Behind a circuit board in a robot joint, a magnet ring has to turn with the output's cable tube at a fixed distance from its sensor. Taking the rear face of the tube's ball bearing as zero and measuring rearward, the motor's own magnet ring spins from 0 to 1.6 mm with a 19.5 mm bore, the board lies from 3.0 to 4.6 mm with a 20 mm hole, the output's ring (19.5 × 34.5 × 1.6 mm) must have its front face at 6.0, and the 17 mm tube ends at 13.5, with a small flat over its last 4.5 mm. The bearing's inner ring is 18.9 mm across, the hub must come off to change the board, it bears no load beyond the ring's inertia, and 400 are needed yearly.

The distance to the sensor is what counts, so the hub sets it by contact. A nose passes through the board and stops on the bearing's inner ring, and nobody has to adjust a gap. At 18.6 mm across, the nose stays off the outer ring, and clears the motor's magnet ring by 0.45 mm and the board's hole by 0.7 mm all round.

I turn it from 6061, which is non-magnetic and leaves the ring's field alone. The magnet ring is bonded on a 19.45 mm seat against a 32.5 mm flange, which is 1.4 mm thick.

Behind the flange a 24 mm boss gives a 3.5 mm wall for one M2.5 set screw on the tube's flat. That is enough for a part that only carries a ring, and one hex key frees it.

The model, in CadQuery:

```python
"""Encoder hub 25. The rear face of the tube's bearing lies at z = -52.5, and rearward is -z."""

import cadquery as cq

GLUE_PLAY = 0.05
BOARD_T = 1.6
HUB_BOSS = 4.5
HUB_WALL = 3.5
HUB_M = 2.5
TRACK_T, TRACK_GAP = 1.6, 1.4  # a magnet ring lies so far from the board, 0.4 over its sensor

tube_d = 17
track = (19.5, 34.5)
tube_bearing_z = -52.5
output_track = tube_bearing_z - TRACK_T - 2 * TRACK_GAP - BOARD_T  # face of the output's magnet ring
under = output_track - TRACK_T
flange_t = 1.4
tube_end = under - flange_t - HUB_BOSS

# Its nose reaches through the board and stops on the tube's bearing, which sets the output's magnet ring over its sensor.
nose, seat, flange, boss = tube_d + 1.6, track[0] - GLUE_PLAY, track[1] - 2, tube_d + 2 * HUB_WALL


def disc(d, z, h):
    return cq.Workplane("XY", origin=(0, 0, z)).circle(d / 2).extrude(h)


hub = (
    disc(boss, tube_end, HUB_BOSS).faces("<Z").edges().chamfer(0.3)
    .union(disc(flange, under - flange_t, flange_t).edges("%CIRCLE").chamfer(0.2))
    .union(disc(seat, under, TRACK_T).faces(">Z").edges().chamfer(0.2))
    .union(disc(nose, output_track, tube_bearing_z - output_track).faces(">Z").edges().chamfer(0.2))
    .cut(disc(tube_d, tube_end - 1, tube_bearing_z - tube_end + 2))
)
# both ends of the bore
hub = hub.edges("%CIRCLE").edges(cq.selectors.RadiusNthSelector(0)).chamfer(0.2)

# the hub screw's thread, through one side of the boss
hub_screw = (
    cq.Workplane("YZ", origin=(0, 0, tube_end + HUB_BOSS / 2))
    .circle(HUB_M / 2)
    .extrude(boss / 2 + 1)
)

result = hub.cut(hub_screw)
```
